- Carries the shaft of a driven wheel on a cast arm. Datum: the arm's outer face; distances run toward the wheel.
- Arm: bore 140 mm, six M12 bolts on a 172 mm circle, passing on into a gearbox behind.
- Two taper roller bearings 70 × 110 × 25, back to back, at 0 to 25 and 55 to 80 mm. A nut on the shaft preloads them.
- A shaft seal 85 × 110 × 10 runs on the shaft's collar, which spans 80 to 110 mm. The turning wheel hub begins at 110 mm.
- Wheel load up to 34.4 kN, with 5.8 kN sideways, both on the floor 287.5 mm below the shaft. The wheel's middle plane is at 140 mm, and the floor contact wanders 86 mm to either side of it.
- Dust and splashing water outside, grease inside.
- Yearly need: 240.

Back to back, the bearings carry at load centres about 24 mm outward of their cups' backs, at 1 and 79 mm. With the floor contact at its outermost, 226 mm from the arm, the outer bearing sees (34.4 × 225 + 5.8 × 287.5) / 78 = 121 kN. That load sizes the body.

Both cups need seats in line, so this is one turned piece from thick S355 tube. The seats are 0.05 mm tight. Between them stays a shoulder 30 mm long with a 100 mm bore, and the preload presses both cups against it. The outer seat runs on to the front and takes the seal as well.

The body is 140 mm outside, leaving 15 mm of wall. At the flange it bends by 121 kN × 61 mm, which gives about 44 MPa. It ends at 92 mm, 18 mm short of the turning hub.

A spigot 10 mm long centres it in the arm. The flange is 205 mm across and 18 mm thick, with six 13.5 mm holes. The outside is painted; the seats, the spigot, the flange's face on the arm and the spots under the bolt heads are masked, as paint would jam the spigot and let the bolts slacken.

CAD program (build123d, mm):

```python
"""Bearing housing. z = 0 on the arm. Two cups back to back, and the seal in front."""

from math import cos, radians, sin
from build123d import *

CLEAR = {3: 3.2, 4: 4.5, 5: 5.5, 6: 6.6, 8: 9, 10: 11, 12: 13.5, 16: 17.5, 20: 22}
PLAY = 0.1  # of a spigot in its register
TIGHT = 0.05
ARM_OUT = -140
ARM_BORE = 140
DRIVE_CIRCLE = 172
DRIVE_BOLTS = 6
TAPER = (70, 110, 25)  # 32014
HOUSING_L, HOUSING_FLANGE, HOUSING_FLANGE_T, SPIGOT_L = 92, 205, 18, 10
COLLAR_END = -60


def outline(*corners, plane=Plane.XZ):
    """Half section of a round piece, from corners (diameter, z) or (diameter, z, chamfer)."""
    spots, points = [Vector(c[0] / 2, c[1]) for c in corners], []
    for k, corner in enumerate(corners):
        ways = [(spots[j % len(spots)] - spots[k]).normalized() for j in (k - 1, k + 1)]
        points += [spots[k] + way * corner[2] for way in ways] if len(corner) == 3 else [spots[k]]
    with BuildSketch(plane) as section:
        Polygon(*points, align=None)
    return section.sketch


def round_about(circle, count, start=0, z=0):
    return [Pos(circle / 2 * cos(a := radians(start + 360 * k / count)), circle / 2 * sin(a), z) for k in range(count)]


cup, wide = TAPER[1] - TIGHT, TAPER[2]
front, body = COLLAR_END - ARM_OUT - wide, ARM_BORE
with BuildPart() as part:
    revolve(outline((cup, -SPIGOT_L, 1), (ARM_BORE - PLAY, -SPIGOT_L, 1), (ARM_BORE - PLAY, 0), (HOUSING_FLANGE, 0, 1), (HOUSING_FLANGE, HOUSING_FLANGE_T, 1), (body, HOUSING_FLANGE_T, 2),
                    (body, HOUSING_L, 2), (cup, HOUSING_L, 1), (cup, front), (TAPER[1] - 10, front), (TAPER[1] - 10, wide), (cup, wide)), Axis.Z)
    with Locations(*round_about(DRIVE_CIRCLE, DRIVE_BOLTS)):
        Hole(CLEAR[12] / 2)

result = part.part
```
